Please design the board that stands between a hot cast-iron charcoal grill and the dining table. Take the grill's vertical axis and the table top as datums.

The grill stands on four round feet, centred on a 204 mm circle at 90 degree spacing. Each sole is 16 mm across, and the foot has widened to 18.7 mm at 4 mm above it. The soles should stand 11 mm above the table. The feet must not slide off when someone pushes the grill, but the grill has to lift straight out. Its iron floor, 11 mm above the soles, runs at about 100 C, and air must be able to pass between.

Full, the grill presses down with about 110 N. The table must stay below 70 C. Keep the board within the grill's own outline, 340 x 318 mm. Expect grease and water spills. We need 30,000 a year.

Wood conducts heat poorly and is kind to a table top, and plywood stays flat when one face is warm. The board is 15 mm plywood, routed, then stained and varnished against grease and water.

One round recess, 227 mm across and 4 mm deep, locates all four feet. At the top of the recess they reach 111.3 mm from the axis, against its 113.5 mm, so they have 2.2 mm of play and the grill can be set down at any angle. A router cuts the recess in one setting with the outline. It leaves 11 mm of wood under the soles, as asked.

The load is slight: 110 N on four soles of 201 mm2 is 0.14 MPa.

The outline is 274 x 260 mm, with curved long edges and straight ends of 152 mm. At least 15 mm of full-height wood remains round the recess. Corners have a 3 mm radius and the top edge 1.5 mm. Whether the table stays below 70 C needs a test.

The part in CadQuery (millimetres):

```python
"""Base."""

import cadquery as cq

BASE_L, BASE_W, BASE_END, BASE_T = 274, 260, 152, 15
BASE_CORNER_R, BASE_EDGE_R = 3, 1.5
RECESS_D, RECESS_DEEP = 227, 4  # locates the body's feet

x, y = BASE_L / 2, BASE_END / 2

base = (
    cq.Workplane("XY")
    .moveTo(x, -y)
    .lineTo(x, y)
    .threePointArc((0, BASE_W / 2), (-x, y))
    .lineTo(-x, -y)
    .threePointArc((0, -BASE_W / 2), (x, -y))
    .close()
    .extrude(BASE_T)
    .edges("|Z")
    .fillet(BASE_CORNER_R)
    .faces(">Z")
    .edges()
    .fillet(BASE_EDGE_R)
    .faces(">Z")
    .workplane(origin=(0, 0, BASE_T))
    .hole(RECESS_D, RECESS_DEEP)
)

result = base
```
